- Carries the grease seal at the very end of a robot's wrist, round the turning tool flange.
- Datum: the front of the wrist gear's housing, 64 mm across. It has a 48 mm recess, 2.2 mm deep, and four M3 threads on a 57 mm circle at 45°, 135°, 225° and 315°.
- The gear's output, 44 mm across, turns in the middle and ends 1 mm above the datum.
- The tool flange is 40 mm across and ends 9 mm above the datum. Tools wider than the flange pass over this part and must not touch it.
- Lip seal: 40 × 47 × 4 mm, running on the flange.
- The flange has a zero mark at 112.5°, which needs a partner here.
- Speed 600°/s; no outside load. Visible.
- 3,000 a year.

The seal only works if it is concentric with the flange, so bore and spigot have to agree. Both come from turning 6061-T6 bar. Black anodising finishes the visible faces.

A 47.97 mm spigot, 2 mm long, centres the collar in the gear's recess. The seal's seat is 47 mm across and 4 mm deep. Behind it the bore narrows to 45 mm, which stops the seal and still clears the turning output by 0.5 mm all round.

The outside has two steps. The rim is 64 mm, flush with the gear, and 3.5 mm thick under the screws. The ring round the seal is 50 mm, with a 1.5 mm wall, because the M3 heads reach in to 51.5 mm. It ends 6 mm above the datum.

The screw heads stand 6.5 mm above the datum, so a wide tool passes them with 2.5 mm to spare. A notch 2 mm wide in the rim marks zero.

CAD program (OpenSCAD, mm):

```openscad
// Collar.

$fn = 192;

MARK_W = 2;
MARK_L = 7;
MARK_DEPTH = 0.8;
MARK_AT = 112.5;  // notches that line up across a seam when its axis is at zero
NOSE_D = 64;
COLLAR_X = 79;
COLLAR_RING = 50;
COLLAR_RIM = 3.5;
COLLAR_PCD = 57;
GEAR_6_X = 74;
COLLAR_PILOT = 48;
SEAL_6 = [40, 47, 4];

CLEAR = 3.4;  // M3
LEAD_IN = 0.5;
FIT = 0.03;
COLLAR_L = COLLAR_X - GEAR_6_X + 1;
eps = 0.5;

// The chamfered lower end of a diameter.
function step_up(d, z, lead = LEAD_IN) = [[d / 2 - lead, z], [d / 2, z + lead]];

// The chamfered upper end of a diameter.
function step_down(d, z, lead = LEAD_IN) = [[d / 2, z - lead], [d / 2 - lead, z]];

COLLAR_OUTSIDE = concat(
    step_up(COLLAR_PILOT - FIT, -2),
    [[(COLLAR_PILOT - FIT) / 2, 0]],
    step_up(NOSE_D, 0),
    step_down(NOSE_D, COLLAR_RIM),
    [[COLLAR_RING / 2, COLLAR_RIM]],
    step_down(COLLAR_RING, COLLAR_L, 0.3)
);

// The stepped bore, from the top down, with a chamfer at each end.
COLLAR_INSIDE = [
    [SEAL_6[1] / 2 + LEAD_IN, COLLAR_L],
    [SEAL_6[1] / 2, COLLAR_L - LEAD_IN],
    [SEAL_6[1] / 2, COLLAR_L - SEAL_6[2]],
    [SEAL_6[1] / 2 - 1, COLLAR_L - SEAL_6[2]],
    [SEAL_6[1] / 2 - 1, -2 + LEAD_IN],
    [SEAL_6[1] / 2 - 1 + LEAD_IN, -2]
];

// A notch that runs outward from radius r.
module zero_mark(r, angle, depth, length) {
    rotate([0, 0, angle])
        translate([0, 0, -depth])
            linear_extrude(depth + eps)
                hull()
                    for (x = [0, length])
                        translate([r + MARK_W / 2 + x, 0])
                            circle(d = MARK_W);
}

module collar_holes() {
    for (k = [0:3])
        rotate([0, 0, 45 + 90 * k])
            translate([COLLAR_PCD / 2, 0, -eps])
                cylinder(d = CLEAR, h = COLLAR_RIM + 2 * eps);
}

difference() {
    rotate_extrude()
        polygon(concat(COLLAR_OUTSIDE, COLLAR_INSIDE));
    collar_holes();
    translate([0, 0, COLLAR_RIM])
        zero_mark(COLLAR_RING / 2 + 0.5, MARK_AT, MARK_DEPTH, MARK_L);
}
```
